The far end of a robot shoulder's hollow input shaft needs support from the upper arm, a casting that turns slowly round it. Take the floor of the arm's reducer seat as zero, minus towards the shaft. The floor is 6 mm thick at its centre and has a 36 H7 hole on the axis.

A sealed bearing, 35 × 44 × 5 mm, sits on the shaft from −21.2 to −16.2 and must be free to shift endwise. The shaft ends at −12.2, and the spinning wave generator, but for a 38 mm hub that reaches the bearing, begins at −22. Room around is 82 mm in diameter. A fixed cable tube, 30 mm outside and 28 mm inside, with its last 16 mm turned to 30.04 mm as a press head, comes through the shaft and ends at +4; it must be held here. Reducer grease must stay out of the cable bore. The bearing carries about 100 N at up to 3,000 rpm. Annual quantity: 300.

Screws would need threads in a 6 mm floor that must stay greasetight, so the cap holds by a press. Its plug is 36.06 mm and 6 mm long, flush with the floor's far side, and a 50 mm body shoulders against the floor.

One turned 6061 piece keeps bearing, seal and tube on the same axis. The bearing seat is 44.02 mm, so the outer ring can slide, with 0.5 mm of free depth behind it. Next comes a 42 mm seat for a 4 mm lip seal that runs on the shaft and keeps grease from the cables.

Beyond it a 30 mm socket, 15.7 mm long, grips the tube's 30.04 mm head, and a 2 mm lip with a 28 mm hole stops it at +4. The body ends at −21.5, half a millimetre short of the wave generator's face and 3 mm clear all round its hub. About 3 mm of wall remains round both bearing and tube.

The model, in build123d:

```python
"""J2 bearing cap. The floor of the reducer seat, the brief's zero, lies at z = 42 here; minus is towards the shaft in both."""

from collections import namedtuple
from build123d import *

SEAM_Z = 216  # J1 seam above the table
SHOULDER_X, SHOULDER_Z = 90, 365
SIDE = Plane((SHOULDER_X, 0, SHOULDER_Z - SEAM_Z), (1, 0, 0), (0, -1, 0))  # in the turret, on J2
WALL = 4.5
LEAD_IN = 0.5
SLIP = 0.02
Reducer = namedtuple("Reducer", "size ring ring_pcd ring_screw screw_length hub hub_pcd hub_screw count length proud mouth grams")
SIZE_32 = Reducer(32, 142, 132, 5, 35, 110, 100, 5, 12, 42, 16, 84, (1250, 1250, 450))  # hollow hat units with a crossed roller bearing
CAM_Z = 6
CAM_HUB = 0.8
Motor = namedtuple("Motor", "frame length pilot pcd screw flange shaft shaft_length key rotor")
MOTOR_750 = Motor(80, 128, 70, 90, 5, 8, 19, 35, 6, (44, 48))  # 80 servo frame, with brake and encoder
Cap = namedtuple("Cap", "bearing outer width seal body plug press sleeve length head steady steady_outer overhang", defaults=[0] * 6)
LARGE_CAP = Cap(6707, 44, 5, 42, 50, 36, 0.06, 30, 93, 16, 6706, 37, 2.5)
CAP_FLOAT = 0.5
CAP_SEAL_W = 4
CAP_PLUG = 6
CAP_LIP = 2
SLEEVE_WALL = 1
Input = namedtuple("Input", "shaft outer width bore collar seal spigot land end cam cam_press teeth pitch belt pulley_hub face plate cap set_screw key")
LARGE = Input(35, 47, 7, 31, 38, 50, 58, -11, -21, 14, 0.04, 32, 5, 12, 7, -29, 8, LARGE_CAP, 4, (2, 12, 1.2))  # 6807 bearing, HTD 5M
Drive = namedtuple("Drive", "reducer input motor ratio hub ring deck centres motor_z")
J2_BELT = -123
J2 = Drive(SIZE_32, LARGE, MOTOR_750, 100, Plane(SIDE.location * Pos(0, 0, 54) * Rot(0, 0, J2_BELT)), Plane.XY.offset(54), 9, 70, -58)
ORIGIN = ((0, 0),)


def polygon(points, plane=Plane.XY, z=0):
    return plane.offset(z) * Face(Wire.make_polygon(points))


def spin(profile, plane=Plane.XY, at=ORIGIN, mode=Mode.ADD):
    """Revolves a profile of (diameter, z)."""
    shape = Solid.revolve(polygon([(d / 2, z) for d, z in profile], Plane.XZ), 360, Axis.Z)
    add([plane.location * Pos(x, y) * shape for x, y in at], mode=mode)


def far_z(kit):
    """Where the floating bearing meets the wave generator."""
    return CAM_Z + kit.cam + CAM_HUB


def cap_floor(kit):
    return far_z(kit) + kit.cap.width + CAP_FLOAT + CAP_SEAL_W * bool(kit.cap.seal)


def cap_profile(drive):
    kit, cap, c = drive.input, drive.input.cap, LEAD_IN
    mouth, floor, shoulder, plug, seat_for = far_z(kit) - CAM_HUB + CAP_FLOAT, cap_floor(kit), drive.reducer.length, cap.plug + cap.press, cap.outer + SLIP
    end = shoulder + (CAP_PLUG if cap.sleeve else WALL)
    outside = [(plug - 2 * c, end), (plug, end - c), (plug, shoulder), (cap.body, shoulder), (cap.body, mouth), (seat_for + 2 * c, mouth), (seat_for, mouth + c)]
    if not cap.sleeve:
        return outside + [(seat_for, floor), (0, floor), (0, end)]
    step, socket_d, hole = floor - CAP_SEAL_W, cap.sleeve, cap.sleeve - 2 * SLEEVE_WALL
    seal = [(seat_for, step), (cap.seal + 2 * c, step), (cap.seal, step + c), (cap.seal, floor)] if cap.seal < cap.outer else [(seat_for, floor)]
    return outside + seal + [(socket_d + 2 * c, floor), (socket_d, floor + c), (socket_d, end - CAP_LIP), (hole, end - CAP_LIP), (hole, end - 1), (hole + 2, end)]


drive = J2

with BuildPart() as part:
    spin(cap_profile(drive))

result = part.part
```
